A prealigner has to hold a 200 mm wafer by its back while it turns once in 2 s. Design the chuck that does it.

The wafer weighs 53 g, is 0.725 mm thick and may lie 12 mm off centre. Only the middle 90 mm of its back may be touched, and no particles may be left there.

Distances are from the spindle's shoulder, 13 mm across:
- the wafer lies 10 mm above it;
- the spindle's nose is 7.98 mm in diameter and 6.5 mm long, with a flat 3.5 mm from the axis, centred at 3 mm;
- vacuum, 60 kPa below atmosphere, comes up a 3.2 mm bore in the nose, and an O-ring of 4.5 x 1.5 mm is to seal the joint on the nose's end.

A lift ring with a 36 mm bore rises round the chuck to 0.5 mm above its face. We build 300 a year.

The ring's 36 mm bore sets the size: 34 mm across leaves 1 mm all round. With the wafer 12 mm off centre, the contact covers 34 + 2 x 12 = 58 mm of its back, well inside 90 mm.

That is enough to hold it. Vacuum inside a 30 mm circle gives 60 kPa x 707 mm² = 42 N on a wafer that weighs 0.5 N. Three ring grooves, 2.2 mm wide and 0.4 mm deep, are joined by a cross and spread the vacuum. A plain rim about 1.6 mm wide seals outside them.

It is turned from 6061. Seat and hub are cut in one chucking, and the face is then turned from the hub, so it runs true to the spindle. The face is lapped flat, and hard anodising keeps soft aluminium from rubbing off on the wafer.

The 8 mm seat is 7.7 mm deep over a 6.5 mm nose. The 1.2 mm left squeezes the 1.5 mm O-ring. An M3 set screw in the 20 mm hub bears on the flat.

The model, in CadQuery:

```python
"""Chuck. Centre chuck for a 200 mm wafer; its face lies at z = 0.

z runs from the face down toward the spindle, whose shoulder lies at z = 10.
The constants ending in _Z are heights in the whole stage: the shoulder at -21, the chuck's face at -31.
"""

import cadquery as cq

SPINDLE_BORE = 3.2
SEAL_GROOVE_DEPTH = 1.2
NOSE_SEAT_D = 8
COLLAR_Z, NOSE_Z = -21, -27.5
CHUCK_D, CHUCK_HUB_D, CHUCK_Z, CHUCK_SCREW_Z = 34, 20, -31, -24
CHUCK_FLOOR = NOSE_Z - SEAL_GROOVE_DEPTH - CHUCK_Z
CHUCK_GROOVE_R, CHUCK_GROOVE_W, CHUCK_GROOVE_DEPTH = (5, 9.5, 14), 2.2, 0.4


def turned(profile):
    """A profile of (radius, z) points, revolved about z."""
    return cq.Workplane("XZ").polyline(profile).close().revolve(360, (0, 0, 0), (0, 1, 0))


r, hub, seat, height = CHUCK_D / 2, CHUCK_HUB_D / 2, NOSE_SEAT_D / 2, COLLAR_Z - CHUCK_Z
chuck = turned([(SPINDLE_BORE / 2, 0), (r - 0.3, 0), (r, 0.3), (r, 3), (hub, 4), (hub, height), (seat + 0.3, height), (seat, height - 0.3),
                (seat, CHUCK_FLOOR), (SPINDLE_BORE / 2, CHUCK_FLOOR)])

grooves = (
    cq.Workplane("XY")
    .rect(2 * CHUCK_GROOVE_R[-1], CHUCK_GROOVE_W)
    .extrude(CHUCK_GROOVE_DEPTH)
    .union(cq.Workplane("XY").rect(CHUCK_GROOVE_W, 2 * CHUCK_GROOVE_R[-1]).extrude(CHUCK_GROOVE_DEPTH))
)
for radius in CHUCK_GROOVE_R:
    grooves = grooves.union(
        cq.Workplane("XY")
        .circle(radius + CHUCK_GROOVE_W / 2)
        .circle(radius - CHUCK_GROOVE_W / 2)
        .extrude(CHUCK_GROOVE_DEPTH)
    )
chuck = chuck.cut(grooves)

screw_hole = cq.Workplane("YZ", origin=(0, 0, CHUCK_SCREW_Z - CHUCK_Z)).circle(3 / 2).extrude(-r)
result = chuck.cut(screw_hole)
```
